- Job: rear upright and foot of a painted washstand's left side, in a humid bathroom. 200 a year.
- Datums: the case's rear face, the side's inner face and the floor. The side is 20 mm thick and the case 706 mm high.
- Side rails at 25 to 150 mm and 636 to 706 mm high, with tongues 6 mm thick and 9.5 mm long at mid-thickness. Between them a loose 6 mm panel enters 9 mm.
- Rear cross rail: dovetail tail 19.8 mm wide, 12 mm long and 11 mm thick, level with the top, centred 28 mm from the rear.
- Back panel: 6 mm thick, lapping 11.5 mm onto the stile, flush behind.
- Inside, 20 mm thick bearers are held by 4 × 35 mm screws, 28 mm from the rear, at heights of 84, 270 and 568 mm.
- Glide underneath: 46 × 16 × 3 mm.
- Load: 550 N down.

Strength hardly matters here: 550 N on the roughly 770 mm² left beside the dovetail socket is about 0.7 MPa. The joints set the size.

Pine is stable along its grain, takes paint and routes cleanly. The blank is sawn to 56 × 20 × 703 mm, which leaves 3 mm for the glide.

The width follows from what lies side by side at the top. The back's rebate takes 6 mm, the dovetail socket runs from 18 to 38 mm, and the groove takes the last 10 mm. That leaves 12 mm of wood behind the socket and 8 mm in front of it.

One 6.2 mm groove serves both rail tongues and the panel. It runs out at the top and stops near the bottom rail's lower edge, so the foot stays solid. The socket is 12 mm deep and leaves 8 mm outside, so the joint doesn't show. Pilot holes 16 mm deep take the screws' last 15 mm and stop 4 mm short of the painted face.

CAD program (CadQuery, mm):

```python
"""Left rear stile, lying on its inner face.

X runs forward from the case's rear face, Y is the height over the floor,
and Z runs from the side's inner face outward.
"""

import math

import cadquery as cq

DEPTH = 395
HEIGHT = 724
STOCK, PLY = 20, 6
FIT = 0.2
GROOVE_W = PLY + FIT
GROOVE_D = 10
PAD_T = 3
TOP_T = 18
CASE_H = HEIGHT - TOP_T
STILE_W = 56
ARCH_Z = 25
APRON_H = 114
RAIL_W = 44
RAIL_T = 22
RAIL_TAIL_W = 20
DRAWER_Z = 579
RAIL_Z = (DRAWER_Z - RAIL_T, CASE_H - RAIL_T)
REAR = DEPTH - PLY
RAIL_Y = (STOCK + RAIL_W / 2, REAR - RAIL_W / 2)
RUNNER_SCREW_Z = RAIL_Z[0] + RAIL_T / 2
SHELF_T = 18
SHELF_Z = 300
CLEAT_H = 24
CLEAT_Z = [z - SHELF_T - CLEAT_H / 2 for z in (APRON_H, SHELF_Z)]
BACK_LAP = 12
LARGE_PILOT = 2.8
PILOT_DEPTH = 16
BOX_T = 12
TAIL_L = 12
TAIL_ANGLE = 82


def block(x, y, z):
    """A box between two values on each axis."""
    size = [abs(b - a) for a, b in (x, y, z)]
    return cq.Workplane("XY", origin=(min(x), min(y), min(z))).box(*size, centered=False)


def holes(points, d, depth):
    """Holes drilled up from the points in the XY plane."""
    return cq.Workplane("XY").pushPoints(points).circle(d / 2).extrude(depth)


def side_stile(rail_in):
    groove = (
        cq.Workplane("YZ", origin=(STILE_W, CASE_H, STOCK / 2))
        .slot2D(2 * (CASE_H - ARCH_Z) + GROOVE_W, GROOVE_W)
        .extrude(-GROOVE_D)
    )

    # Open toward +Y, and ending in the cutter's cone.
    wide = RAIL_TAIL_W / 2
    narrow = wide - TAIL_L / math.tan(math.radians(TAIL_ANGLE))
    tail = cq.Workplane("XZ", origin=(rail_in, CASE_H - RAIL_T / 2, 0))
    socket = (
        tail.polyline([(-narrow, 0), (narrow, 0), (wide, TAIL_L), (-wide, TAIL_L)])
        .close()
        .extrude(-BOX_T)
    )
    socket_end = (
        tail.polyline([(0, 0), (narrow, 0), (wide, TAIL_L), (0, TAIL_L)])
        .close()
        .revolve(360, (0, 0), (0, 1))
    )

    return (
        block((0, STILE_W), (PAD_T, CASE_H), (0, STOCK))
        .cut(groove)
        .cut(socket)
        .cut(socket_end)
        .cut(holes([(rail_in, z) for z in CLEAT_Z], LARGE_PILOT, PILOT_DEPTH))
    )


result = (
    side_stile(DEPTH - RAIL_Y[1])
    .cut(block((0, PLY), (0, CASE_H), (0, BACK_LAP)))
    .cut(holes([(DEPTH - RAIL_Y[1], RUNNER_SCREW_Z)], LARGE_PILOT, PILOT_DEPTH))
)
```
